- Carries a track wheel of a robot, while a separate 25 mm shaft turns inside it. Four per robot, 240 a year.
- Datum: inboard face of the inner bearing, z outboard.
- Bearings 40 × 68 × 15 at z = 0 and 47, with a spacer between; seal sleeve 40 × 45 × 17 from 62 to 79.
- Sprocket, on two of the four: 40 mm bore, z = -23.7 to 0, key 22 mm long centred at -12.4. The other two have a plain spacer there, of the same bore and length. Lock nut M40 × 1.5, 9 mm wide, inboard of it.
- Wheel and belt pulley: 40 mm bores, z = 87 to 101, six M6 screws on a 60 mm circle.
- Inner shaft: runs in a bush 25 × 32 × 25 from z = 108, with a seal 25 × 32 × 6 from z = 134. Washers face the two ends of this part, at z = -35.1 and 141.5.
- Loads: 110 N m from the sprocket; 980 N across the bush.
- Mud and water outside.

One nut should clamp the whole row, so the shaft has a flange at z = 79 to 87 and a thread at the other end. Sprocket, bearings, spacer and sleeve are squeezed between them. The flange is 72 mm across, and the wheel's screws go into its 8 mm of thread.

The bore is 27 mm, which leaves 1 mm round the inner shaft. It opens to 30 and then to 32 mm for bush and seal. The wall under the key is the tight spot. A usual 12 × 8 key sinks 5 mm and would leave 1.5 mm; the low 12 × 6 key sinks 4 and leaves 2.5. Its flank in the round shaft is only 3.1 mm high, 17.5 mm from the axis. Over 2.4 mm of the key's length the thread's relief lowers it to 1.8 mm. At 110 N m it presses with 6.3 kN on 19.6 × 3.1 + 2.4 × 1.8 = 65 mm², or about 97 MPa, which 7075 bears.

The bush's load bends the shaft just outboard of the bearings: 980 N × 58 mm on a 40/30 mm tube is about 13 MPa. So aluminium does, turned from both ends.

CAD program (CadQuery, mm):

```python
"""Hollow shaft. z points outboard, and the brief's datum lies at z = 162 here."""

import cadquery as cq

GUIDE_Z = (253, 259)  # the belt pulley starts at the second
BELT_Z = (GUIDE_Z[1], GUIDE_Z[1] + 40)
ARM_Z = (BELT_Z[1] + 6, BELT_Z[1] + 41)
WHEEL_PCD = 60
FLANGE_Z = (241, 249)
HOLLOW_Z, HOLLOW_D, HOLLOW_BORE, BUSH_D, WHEEL_BEARINGS = (127, ARM_Z[0] - 2), 40, 27, 32, (162, 209)
BUSH_Z = (HOLLOW_Z[1] - 33, HOLLOW_Z[1] - 8)
SPROCKET_KEY, SPROCKET_KEY_AT = (12, 6, 22), (16, 0, 149.6)  # DIN 6885-3
TIGHT = 0.006

(start, end), r, (width, _, length), (floor, _, middle) = HOLLOW_Z, HOLLOW_D / 2, SPROCKET_KEY, SPROCKET_KEY_AT
half = (length + width) / 2 + 0.1

# A half section (r, z), with its chamfers
section = [
    (HOLLOW_BORE / 2, start + 1),
    (HOLLOW_BORE / 2 + 1, start),
    (r - 1, start),
    (r, start + 1),
    (r, start + 11),
    (r - 1.2, start + 11),
    (r - 1.2, start + 14),
    (r - 0.02, start + 14),
    (r - 0.02, WHEEL_BEARINGS[0]),
    (r + TIGHT, WHEEL_BEARINGS[0]),
    (r + TIGHT, FLANGE_Z[0]),
    (36 - 0.5, FLANGE_Z[0]),
    (36, FLANGE_Z[0] + 0.5),
    (36, FLANGE_Z[1] - 0.5),
    (36 - 0.5, FLANGE_Z[1]),
    (r - 0.02, FLANGE_Z[1]),
    (r - 0.02, BELT_Z[0] + 6 - 0.3),
    (r - 0.02 - 0.3, BELT_Z[0] + 6),
    (r - 0.7, BELT_Z[0] + 6),
    (r - 0.7, end - 0.5),
    (r - 0.7 - 0.5, end),
    (BUSH_D / 2 + 0.5, end),
    (BUSH_D / 2, end - 0.5),
    (BUSH_D / 2, BUSH_Z[0]),
    (BUSH_D / 2 - 1, BUSH_Z[0]),
    (BUSH_D / 2 - 1, end - 80),
    (HOLLOW_BORE / 2, end - 85),
]
part = cq.Workplane("XZ").polyline(section).close().revolve(360, (0, 0, 0), (0, 1, 0))

# DIN 6885 keyseat
keyseat = cq.Workplane("YZ", origin=(floor, 0, middle)).slot2D(2 * half, width, 90).extrude(10)
part = part.cut(keyseat)

# M6 threads, plain at their major diameter
taps = (
    cq.Workplane("XY", origin=(0, 0, FLANGE_Z[0]))
    .polarArray(WHEEL_PCD / 2, 30, 360, 6)
    .circle(6 / 2)
    .extrude(FLANGE_Z[1] - FLANGE_Z[0])
)
result = part.cut(taps)
```
